- Makes the upper end of a drone's landing leg, so that a broken leg can be unscrewed.
- The leg is a carbon tube, 12.7 mm outside with a 1.5 mm wall.
- Above it sits a flat seat 16 mm wide, square to the leg, with an M8 thread. A thin tube crosses the thread's hole about 12 mm above the seat and must not be touched.
- Load: 240 N pushing up the leg when the aircraft lands on one foot. A brace steadies the leg in one plane only.
- Wet grass, dust and rain.
- 240 a year.

Everything here but two spanner flats is round about one axis, so it is a turned part: stud first, then the leg's bore, and the flats milled last. The push is carried by flat faces. The tube stands on a 10 mm floor and the shoulder bears on the seat, so neither glue nor thread takes the 240 N.

The bore is 12.9 mm and 20 mm deep, which leaves 0.1 mm of epoxy all round the tube. A body of 15.5 mm stays within the seat's 16 mm width and leaves a 1.3 mm wall.

The M8 stud is 10 mm long and ends short of the crossing tube. A groove behind the thread lets the shoulder seat fully, but it narrows the stud to 6 mm. Since the brace works in one plane only, a sideways knock bends the leg here, so I use 7075 and rely on firm tightening to keep the shoulder closed.

A smooth round body couldn't be tightened that firmly, nor surely unscrewed once the leg has broken off: a spanner would find nothing to grip. So there are two milled flats right under the shoulder, 14 mm across and 7 mm high. Beside the bore they would leave only 0.55 mm of wall, and a 4 mm floor is too thin to hold them. The floor is therefore 10 mm thick, which leaves 3 mm between the flats and the bore. With a bore 20 mm deep, the body is 30 mm long. I ask the leg's designer to cut the tube to 329 mm instead of 335, which keeps the foot where it is.

CAD program (CadQuery, mm):

```python
"""Leg socket."""

import cadquery as cq

STUD_RELIEF = {4: (1.5, 3), 8: (2.65, 6)}  # width and diameter of the groove behind a thread
LEAD = 0.3  # lead-in chamfer
TUBE_BOND = 0.2
LEG_D = 12.7
LEG_SOCKET_D, LEG_SOCKET_L, LEG_SOCKET_FLOOR, LEG_STUD = 15.5, 30, 10, 10
LEG_SOCKET_FLATS = (14, 7)  # width across the spanner's flats, and their height


def turned(outline):
    """The outline, as (diameter, z), revolved about z."""
    return (
        cq.Workplane("XZ")
        .polyline([(d / 2, z) for d, z in outline])
        .close()
        .revolve(360, (0, 0), (0, 1))
    )


bore, (relief, root) = LEG_D + TUBE_BOND, STUD_RELIEF[8]
across, height = LEG_SOCKET_FLATS

socket = turned([(0, LEG_STUD), (root, LEG_STUD), (8, LEG_STUD - 1), (8, relief), (root, relief), (root, 0), (LEG_SOCKET_D - 1, 0), (LEG_SOCKET_D, -0.5), (LEG_SOCKET_D, LEAD - LEG_SOCKET_L),
                 (LEG_SOCKET_D - 2 * LEAD, -LEG_SOCKET_L), (bore + 2 * LEAD, -LEG_SOCKET_L), (bore, LEAD - LEG_SOCKET_L), (bore, -LEG_SOCKET_FLOOR), (0, -LEG_SOCKET_FLOOR)])
flats = (  # flats under the shoulder; the cuts pass clear of the stud
    cq.Workplane("XY")
    .pushPoints([(0, side * (across + LEG_SOCKET_D) / 2) for side in (-1, 1)])
    .box(LEG_SOCKET_D, LEG_SOCKET_D, 2 * height)
)

result = socket.cut(flats)
```
